- Closes the front of a gripper's 16 mm air cylinder and guides its piston rod. Depths count from the body's front face.
- Body: M18 x 1 thread, 7.5 deep; a 17 mm hole to 9, then a cone, 30 degrees to the axis, down to the 16 mm bore.
- Rod: 6 mm, sliding 10 mm at up to 500 mm/s. An offset drive puts up to 3.8 N m of bending on it.
- A yoke on the rod comes within 0.4 mm of the body's face.
- Rod seal 6 x 9 x 2.4 with a 1 mm wiper, changed from the front.
- Rubber buffer 8 x 13 x 3, which meets the piston at 29.5.
- The air drilling enters the bore from 28.25 onward.
- 8 bar, indoors, with oil mist and chips; 1,000 a year.

With the yoke so close, nothing may stand out, so the cover screws in flush. Its cone seats on the body's and fixes the depth without end play. Two 2 mm holes take a pin spanner.

The bending moment sets the length. A sintered bronze bush 20 mm long sees 6 x 3,800 / (6 x 20²) = 9.5 MPa at its edges; one of 10 mm would see 38. With the bush, seal and buffer seat, the cover is 28 mm long and ends just short of the air drilling.

The seal lies in a 9 mm groove, 1.2 mm behind the face. The mouth in front is 7.8 mm, small enough to hold the seal and wide enough to fold it in and hook it out. The buffer sits 1.5 deep and stands 1.5 proud. An O-ring of 1.5 cord in a 1.2 mm deep gland seals the bore.

The cover is turned from aluminium and anodised. Pilot, gland and bush seat are cut in one chucking, so the rod runs true to the bore.

CAD program (OpenSCAD, mm):

```openscad
// Front cover.

$fn = 96;
eps = 0.01;

COVER_PLAY = 0.07;  // the anodising of cover and body takes 0.025 of it
EDGE = 0.3;
CORNER = 0.5;
BORE_D = 16;
COVER_SEAT_D = 18;
COVER_SEAT_DRILLED = 9;
COVER_LENGTH = 28;
COVER_THREAD = 5.5;
COVER_EDGE = 0.7;
COVER_GROOVE_AT = 12;
SPANNER_HOLE_D = 2;  // behind the yoke
SPANNER_HOLE_DEPTH = 2.5;
SPANNER_PITCH = 13;
SPANNER_ANGLE = 45;
ROD_WAY = 6.3;
ROD_BUSH_D = 10;
ROD_BUSH_LENGTH = 20;
ROD_SEAL_D = 9;
ROD_SEAL_AT = 1.2;  // the seal is folded into its groove, and hooked out, from the front
ROD_SEAL_ROOM = 2.65;
ROD_SEAL_MOUTH_D = 7.8;
ROD_SEAL_MOUTH = 8.4;
BUFFER_SEAT_D = 13.5;
BUFFER_SEAT_DEPTH = 1.5;
ROD_BUSH_AT = COVER_LENGTH - BUFFER_SEAT_DEPTH - ROD_BUSH_LENGTH;
GLAND_WIDTH = 2;  // for O-rings of 1.5 cord
GLAND_DEPTH = 1.2;
REAR_SEAT_D = 17;
LEAD_ANGLE = 30;
COLLAR_D = COVER_SEAT_D - 2 * COVER_EDGE;
PILOT_D = BORE_D - COVER_PLAY;

// Where the cone of the seat has narrowed to a diameter
function lead_at(d) = COVER_SEAT_DRILLED + (REAR_SEAT_D - d) / 2 / tan(LEAD_ANGLE);

COLLAR_END = lead_at(COLLAR_D);
PILOT_AT = lead_at(PILOT_D);

// The outside, from the front to the rear, as (radius, z) corners
outside = [
    [COVER_SEAT_D / 2 - COVER_EDGE, 0],
    [COVER_SEAT_D / 2, COVER_EDGE],
    [COVER_SEAT_D / 2, COVER_THREAD - COVER_EDGE],
    [COVER_SEAT_D / 2 - COVER_EDGE, COVER_THREAD],
    // The collar's cone seats in the body, which leaves the cover flush
    [COLLAR_D / 2, COLLAR_END],
    [PILOT_D / 2, PILOT_AT],
    // O-ring groove
    [PILOT_D / 2, COVER_GROOVE_AT],
    [BORE_D / 2 - GLAND_DEPTH, COVER_GROOVE_AT],
    [BORE_D / 2 - GLAND_DEPTH, COVER_GROOVE_AT + GLAND_WIDTH],
    [PILOT_D / 2, COVER_GROOVE_AT + GLAND_WIDTH],
    [PILOT_D / 2, COVER_LENGTH - CORNER],
    [PILOT_D / 2 - CORNER, COVER_LENGTH],
];

// The bores, from the rear to the front
inside = [
    // Buffer seat
    [BUFFER_SEAT_D / 2, COVER_LENGTH],
    [BUFFER_SEAT_D / 2, ROD_BUSH_AT + ROD_BUSH_LENGTH],
    // Rod bush
    [ROD_BUSH_D / 2 + EDGE, ROD_BUSH_AT + ROD_BUSH_LENGTH],
    [ROD_BUSH_D / 2, ROD_BUSH_AT + ROD_BUSH_LENGTH - EDGE],
    [ROD_BUSH_D / 2, ROD_BUSH_AT],
    // Rod way
    [ROD_WAY / 2, ROD_BUSH_AT],
    [ROD_WAY / 2, ROD_SEAL_AT + ROD_SEAL_ROOM],
    // Rod seal and its mouth
    [ROD_SEAL_D / 2, ROD_SEAL_AT + ROD_SEAL_ROOM],
    [ROD_SEAL_D / 2, ROD_SEAL_AT],
    [ROD_SEAL_MOUTH_D / 2, ROD_SEAL_AT],
    [ROD_SEAL_MOUTH_D / 2, (ROD_SEAL_MOUTH - ROD_SEAL_MOUTH_D) / 2],
    [ROD_SEAL_MOUTH / 2, 0],
];

module spanner_holes() {
    for (r = [SPANNER_PITCH / 2, -SPANNER_PITCH / 2])
        rotate([0, 0, SPANNER_ANGLE])
            translate([r, 0, -eps])
                cylinder(d = SPANNER_HOLE_D, h = SPANNER_HOLE_DEPTH + eps);
}

module cover() {
    difference() {
        rotate_extrude()
            polygon(concat(outside, inside));
        spanner_holes();
    }
}

cover();
```
